Below a sealed compass capsule, 42 ml of mineral spirit filled at 20 °C must be free to swell and shrink between -15 and 70 °C, by about 0.00095 of its volume per kelvin, behind a flexible wall. Measured from the capsule's floor plane, that wall seals in a groove from radius 16.0 to 18.3 mm, 1.6 mm deep, with a ledge 0.8 mm up from there in to radius 15.2, and is clamped by a flat ring with a bore of 15.2 mm radius; a baffle lies 3.6 mm above the floor plane out to radius 10, sloping to 2.4 mm at radius 15, and a rod crosses with its top 7.4 mm below; 15 mm either side of the centre it carries a magnet, 1.5 mm thick, whose end comes up to 7.0 mm below when the rod is turned. We need 30,000 a year.

The liquid gains 42 × 0.00095 × 50 = 2.0 ml when hot and loses 1.4 ml when cold. A flat sheet would have to stretch for that, so I give the wall a deep fold that rolls. The fold is centred at 13 mm radius, which makes the working area about 531 mm² and the stroke 3.8 mm down and 2.6 mm up.

The middle is a disc 2.4 mm thick, stiff enough to move as a piston, with 5.2 mm below it to the rod and about 3 mm above it to the baffle. The fold hangs 5 mm below the floor plane and sinks by roughly half the stroke, to 6.9 mm, so it stays clear of the rod too, by 0.5 mm. The magnets reach only under its outer side, which curves up to 6.5 mm there, and clear it by about as much.

Nitrile rubber stands up to mineral spirit. The fold is 0.8 mm thick and fills the ledge above the ring. A round-topped bead, 2 mm high in the 1.6 mm groove, is squeezed by 20%. Compression moulding suits the shape, with the flash kept at the bead's outer corner.

CAD program (CadQuery, mm):

```python
"""Diaphragm."""

import cadquery as cq

ROLL_R = 13
ROLL_ROUND = 2
WEB = 0.8
BEAD_R = 17.1
BEAD_W = 1.4
BEAD_H = 2
ROLL_Z, DISC_Z, DISC_T = -3, -2.2, 2.4  # its deep fold rolls and its thick middle moves as a piston

inside = ROLL_ROUND - WEB
bead_z = BEAD_H - BEAD_W / 2

diaphragm = (
    cq.Workplane("XZ")
    .moveTo(0, DISC_Z)
    .lineTo(0, DISC_Z + DISC_T)
    .lineTo(ROLL_R - inside, DISC_Z + DISC_T)
    .lineTo(ROLL_R - inside, ROLL_Z)
    .threePointArc((ROLL_R, ROLL_Z - inside), (ROLL_R + inside, ROLL_Z))
    .lineTo(ROLL_R + inside, WEB)
    .lineTo(BEAD_R - BEAD_W / 2, WEB)
    .lineTo(BEAD_R - BEAD_W / 2, bead_z)
    .threePointArc((BEAD_R, BEAD_H), (BEAD_R + BEAD_W / 2, bead_z))
    .lineTo(BEAD_R + BEAD_W / 2, 0)
    .lineTo(ROLL_R + ROLL_ROUND, 0)
    .lineTo(ROLL_R + ROLL_ROUND, ROLL_Z)
    .threePointArc((ROLL_R, ROLL_Z - ROLL_ROUND), (ROLL_R - ROLL_ROUND, ROLL_Z))
    .lineTo(ROLL_R - ROLL_ROUND, DISC_Z)
    .close()
    .revolve(360, (0, 0), (0, 1))
)

result = (
    diaphragm.edges("%CIRCLE")
    .filter(
        lambda e: DISC_Z + DISC_T - 0.01 < e.Center().z < WEB + 0.01
        and e.radius() < ROLL_R + ROLL_ROUND
    )
    .fillet(WEB)
)
```
